A 12 mm upright plate holds a cord spool on a spindle that sticks out of its front face, 218 mm above the bench plate. When an operator pushes a new spool on, with up to 50 N, the upright leans back. Design the brace that stops this; two stand side by side in front of each upright, and we need 48 a year.

Measure forward from the upright's front face and up from the bench plate. The upright has a 5.5 mm hole at height 80 for each brace, with an M5 screw from behind. The bench plate is 15 mm thick and has 6.6 mm holes at 10 and 46 mm forward, with M6 screws from below. The spool hangs above, its lowest edge at height 181.

Pushing a spool on pulls the upright away from the brace, so the joint has to work in tension. About the foot, 50 N at 218 mm becomes 136 N at height 80, or 68 N for each of two braces. One M5 screw takes that easily.

I make the brace a flat gusset of 12 mm aluminium plate, laser cut, drilled and anodised. The thickness is there for the screws, which go into its edges: M6 leaves 3 mm of metal on each side. The foot is 56 mm long, which covers both bench holes with 10 mm beyond each, and has M6 threads 14 mm deep. The back edge rises to 110, 30 mm above its M5 thread, and stays 71 mm below the spool.

From a 14 mm wide top the front slopes down to 24 mm at the toe, since little load reaches that corner.

The model, in CadQuery:

```python
"""Spool rib. The origin is the middle of its foot, 28 mm forward of the upright's front face; x points back toward the upright."""

import cadquery as cq


def pair(x, y=0):
    return [(-x, y), (x, y)]


PITCH = {3: 0.5, 4: 0.7, 5: 0.8, 6: 1, 8: 1.25, 10: 1.5, 12: 1.75, 16: 2, 20: 2.5}  # ISO 261 coarse
UPRIGHT_T = 12
UPRIGHT_SCREWS = pair(18)
SPOOL_RIBS = pair(40, -34)
RIB_SCREW_Z = 80


def holes(d, points, on, depth):
    """Holes into the face whose outward normal is the z of on."""
    return on.pushPoints(points).circle(d / 2).extrude(-depth)


def tapped(m, points, on, depth):
    """Blind threads, with the tap drill three pitches deeper."""
    return holes(m, points, on, depth).union(holes(m - PITCH[m], points, on, depth + 3 * PITCH[m]))


back = -SPOOL_RIBS[0][1] - UPRIGHT_T / 2
foot = cq.Workplane("XY").workplane(invert=True)
back_face = cq.Workplane("YZ", origin=(back, 0, 0))

result = (
    cq.Workplane("XZ")
    .polyline([(-back, 0), (back, 0), (back, RIB_SCREW_Z + 30), (back - 14, RIB_SCREW_Z + 30), (-back, 24)])
    .close()
    .extrude(UPRIGHT_T / 2, both=True)
    .cut(tapped(6, UPRIGHT_SCREWS, foot, 14))
    .cut(tapped(5, [(0, RIB_SCREW_Z)], back_face, 14))
)
```
